Each pole of a 32 A overload relay needs a live carrier that joins the contactor pin to a heater pack and holds a bimetal strip; 150,000 a year. From its shoulder stops in the housing, at mid-height and mid-groove, the pack's M3 screw enters 22.4 mm forward and 0.6 mm left, square to a seat turned 9.5°, right edge forward, and runs 5 mm deep; on the left face the 2.3 mm pin is welded at 14.6 mm and the 10 mm strip riveted at 6 and 9.4 mm, 1.8 mm above and below centre, to swing right from 3 mm. Its 1.6 mm countersunk rivets must lie flush on the right face, 0.4 mm from a housing wall. Housing grooves 1.26 mm wide run 18 mm tall to 8 mm forward and 15 mm tall from 16 to 24 mm back, with teeth to 25.9 mm; a 5 kA fault adds 22 N sideways, and poles at 10.3 mm pitch need 5.5 mm of air.

Current, a thread and a press fit all meet in one piece, so it is stamped and bent from 1.3 mm brass C260. The M3 thread gets 1.3 / 0.5 = 2.6 pitches.

The plate bends left and then folds back across to form the sloping seat. That puts the first bend right behind the screw, so a window 11.4 mm wide runs through it to give the screw its 5 mm. The window's front edge still stands 0.7 mm into the screw's path, so the M3 hole is drilled and tapped on through that edge after bending. Two arms of 3.3 mm remain beside the window: 2 × 3.3 × 1.3 = 8.6 mm², or 32 / 8.6 = 3.7 A/mm².

Behind the riveting area two legs stand 11.4 mm apart, so the 10 mm strip can swing between them. The brass is 0.04 mm thicker than the grooves and wedges in them at shoulders and legs. The legs end in barbs that spring in past the teeth and lock behind them.

With square edges, bare seats of neighbouring poles come 5.0 mm apart, which misses the 5.5 mm asked. So the seat's right edge is bevelled over its whole height, 0.6 mm back at the rear face and running out at the front: that opens the gap to 5.57 mm and leaves 0.3 mm of brass beside the thread at the rear.

CAD program (CadQuery, mm):

```python
"""Bracket. The origin lies 24 mm behind the shoulder stops, at mid-height and mid-groove; -y is forward, +x right, +z up.
Only SEAT_Y and BIMETAL_ROOT count from the relay's back."""

from math import atan2, cos, degrees, radians, sin
import cadquery as cq

SEAT_Y = -24
SHOULDER = -24
LEG_Z = 7.5
BRACKET_T, BRACKET_R, BRACKET_W, LEG_GAP = 1.3, 1.05, 18, 11.4
KNEE, SLOPE, PLATFORM_L, TAP_AT, TAP_DEPTH, CORNER_Z = (-4.7, -45), 9.5, 6.7, 4.3, 5.2, 6.3
TAB_W, SLOT_FROM, SLOT_TO = 7.6, 2.9, 3.7
BEVEL = 0.6  # at the rear of the seat's right edge, for 5.5 mm of air to the next pole
CROSS_STRIP, ARM_WINDOW = (-40.5, -27), (-0.8, 1.6)  # the window between the arms runs right through their first bend
TOOTH, PRONG_L, PRONG_Z = 1.9, 4.5, 6.9  # the legs' barbs lock behind teeth in the housing
LEG = [(SHOULDER, BRACKET_W / 2), (SHOULDER, LEG_Z), (-0.3, LEG_Z), (-0.3, PRONG_Z), (TOOTH, PRONG_Z), (TOOTH, LEG_Z), (TOOTH + 0.8, LEG_Z), (PRONG_L, PRONG_Z)]
BIMETAL_ROOT = -51
POLE_RIVET_D, POLE_RIVET_HEAD, POLE_RIVETS = 1.6, 2.8, [(-3, 1.8), (-6.4, -1.8)]  # staggered: a strip fits one way round


def step(start, length, angle):
    return start[0] + length * cos(radians(angle)), start[1] + length * sin(radians(angle))


BRACKET_LINE = [(0, PRONG_L), (0, CROSS_STRIP[0]), KNEE, step(KNEE, PLATFORM_L, -SLOPE)]

platform = cq.Plane(origin=(*KNEE, 0), xDir=(*step((0, 0), 1, -SLOPE), 0), normal=(*step((0, 0), 1, -90 - SLOPE), 0))
arm = degrees(atan2(KNEE[1] - CROSS_STRIP[0], KNEE[0]))


def strip_side(offset):
    """The bracket's line moved sideways, with sharp corners."""
    headings = [-90, arm, -SLOPE]
    corners = [
        step(point, offset / cos(radians((b - a) / 2)), (a + b) / 2 + 90)
        for point, a, b in zip(BRACKET_LINE[1:3], headings, headings[1:])
    ]
    return [(offset, PRONG_L), *corners, step(BRACKET_LINE[3], offset, 90 - SLOPE)]


sill, notch, lintel = step(BRACKET_LINE[1], SLOT_FROM, arm), step(KNEE, SLOT_TO, -SLOPE), step(BRACKET_LINE[1], ARM_WINDOW[1], arm)
relief = [step(notch, 0.8, 90 - SLOPE), step(notch, 2, -90 - SLOPE), KNEE, step(sill, 2, arm - 90), step(sill, 0.8, arm + 90)]
window = [step(lintel, 1, arm + 90), step(lintel, 1, arm - 90), *[(x, CROSS_STRIP[0] - ARM_WINDOW[0]) for x in (-2, 2)], (2, CROSS_STRIP[0])]

# the bent strip
front, back = strip_side(BRACKET_T / 2), strip_side(-BRACKET_T / 2)
front[-1] = step(front[-1], -BEVEL, -SLOPE)  # this side ends as the seat's rear face
bracket = cq.Workplane("XY").polyline(front + back[::-1]).close().extrude(BRACKET_W / 2, both=True)
for corner, radius in [
    (back[1], BRACKET_R),
    (front[1], BRACKET_R + BRACKET_T),
    (front[2], BRACKET_R),
    (back[2], BRACKET_R + BRACKET_T),
]:
    bracket = bracket.edges(cq.selectors.NearestToPointSelector((*corner, 0))).fillet(radius)

# the gap between the legs
bracket = bracket.cut(
    cq.Workplane("XY")
    .box(4, PRONG_L - CROSS_STRIP[1], LEG_GAP)
    .translate((0, (PRONG_L + CROSS_STRIP[1]) / 2, 0))
)

for side in (-1, 1):  # the tab between the two notches curls with the knee
    bracket = bracket.cut(
        cq.Workplane("XY")
        .workplane(offset=side * TAB_W / 2)
        .polyline(relief)
        .close()
        .extrude(side * (LEG_GAP - TAB_W) / 2)
    )
    bracket = bracket.cut(
        cq.Workplane("YZ")
        .polyline([(y, side * z) for y, z in LEG + [(PRONG_L, BRACKET_W / 2)]])
        .close()
        .extrude(2, both=True)
    )

bracket = bracket.cut(cq.Workplane("XY").polyline(window).close().extrude(LEG_GAP / 2, both=True))

# the platform's cut corner
bracket = bracket.cut(
    cq.Workplane(platform)
    .polyline([(SLOT_TO, BRACKET_W / 2), (PLATFORM_L, CORNER_Z), (PLATFORM_L, BRACKET_W / 2)])
    .close()
    .extrude(BRACKET_T, both=True)
)

# M3, ISO 261, for the heater pack's screw, whose end passes into the window
bracket = bracket.cut(
    cq.Workplane(platform)
    .workplane(offset=BRACKET_T / 2)
    .moveTo(TAP_AT, 0)
    .circle(3 / 2)
    .extrude(-TAP_DEPTH)
)

bracket = (
    bracket.copyWorkplane(cq.Workplane("YZ", origin=(BRACKET_T / 2, BIMETAL_ROOT - SEAT_Y, 0)))
    .pushPoints(POLE_RIVETS)
    .cskHole(POLE_RIVET_D + 0.1, POLE_RIVET_HEAD, 90, depth=BRACKET_T)
)

result = bracket
```
